This piece collects cooled oil from the feet of twenty upright radiator panels, returns it to a transformer tank and carries the bank's foot. Measure from the tank flange's gasket face, along a level axis.

- Flange: socket 90 mm in diameter, floor at 14 mm.
- Panels: centre planes from 215 to 1,070 mm, every 45. Each sits astride the piece in a 90 mm round notch and opens downward in a mouth 16 mm wide inside. Panel floors lie 25 mm above the axis. The jig places panels within 1 mm.
- Drain boss: underneath at 1,047.5 mm, 28 mm in diameter, with a 24.8 mm spigot 2 mm long.
- Steadying lug: underneath at 625 mm, foot 64 × 8 mm.
- Far end: closed by an 86 mm disc, 4 mm thick, within 1,250 mm.

Expect 1.2 kNm of bending at the first panel, 200 kPa at test and oil at 105 °C, outdoors. We need 2,000 a year.

The notches and socket suit standard 88.9 × 3.6 pipe. I saw it square, 1,091 long, which leaves 35 beyond the last panel's centre plane for the end closure.

Each panel gets two milled ports, 12 × 20 with round ends. In a 16 mouth that leaves a land of 2 a side, enough for 1 of jig error. Forty ports total 8,360 mm², more than the pipe's bore of 5,240. They sit 45° either side of the crown, so the crown stays whole, and they reach down to 23.5 above the axis, below the panel floors, so the panels drain.

At a pair of ports the section modulus falls to about 14,400 mm³, and 1.2 kNm gives 83 MPa. The port ends raise that locally, to an estimated 155, still to be tested. S355 leaves margin.

The drain gets a spot face 43 from the axis and a 25 hole. The 2 mm spigot then ends just outside the bore and holds back no oil.

The part in build123d (millimetres):

```python
"""Bottom header, along Y with Z up. Y = 0 is the first panel's centre plane; the flange's gasket face lies at Y = -215."""

from math import radians, tan
from build123d import *

panel_count, panel_pitch = 20, 45
bank_l = (panel_count - 1) * panel_pitch
panel_ys = [i * panel_pitch for i in range(panel_count)]
pipe_d = 88.9
pipe_wall = 3.6
pipe_r, pipe_bore = pipe_d / 2, pipe_d - 2 * pipe_wall
header_end = bank_l + 35
port_w, port_l, port_angle = 12, 20, 45  # two to a mouth, clear of the crown; they reach just below the panel's floor
flange_t = 18
flange_y = -215
socket_depth = 4
pipe_start = flange_y + flange_t - socket_depth
drain_y = bank_l - panel_pitch / 2
boss_hole = 25
boss_seat_d, boss_seat_z = 28.5, 43  # a spot face on the pipe, from its axis


def pipe(start, end, start_mitre=0, end_mitre=0):
    """A length of pipe along Y; a positive mitre leans the cut's top toward +Y."""
    with BuildPart() as tube:
        with BuildSketch(Plane.ZX.offset(start - pipe_d)):
            Circle(pipe_r)
            Circle(pipe_bore / 2, mode=Mode.SUBTRACT)
        extrude(amount=end - start + 2 * pipe_d)
        for y, angle, keep in ((start, start_mitre, Keep.TOP), (end, end_mitre, Keep.BOTTOM)):
            split(bisect_by=Plane((0, y, 0), z_dir=(0, 1, -tan(radians(angle)))), keep=keep)
    return tube.part


tube = pipe(pipe_start, header_end)
boss_y = drain_y
outward = -1

with BuildPart() as ported:
    add(tube)
    for angle in (-port_angle, port_angle):
        with BuildSketch(Plane.XY.rotated((0, angle, 0))):
            with Locations([(0, y) for y in panel_ys]):
                SlotOverall(port_l, port_w)
        extrude(amount=-outward * pipe_d, mode=Mode.SUBTRACT)
    for d, z in ((boss_hole, 0), (boss_seat_d, boss_seat_z)):
        with BuildSketch(Plane.XY.offset(outward * z)):
            with Locations((0, boss_y)):
                Circle(d / 2)
        extrude(amount=outward * pipe_d, mode=Mode.SUBTRACT)

result = ported.part
```
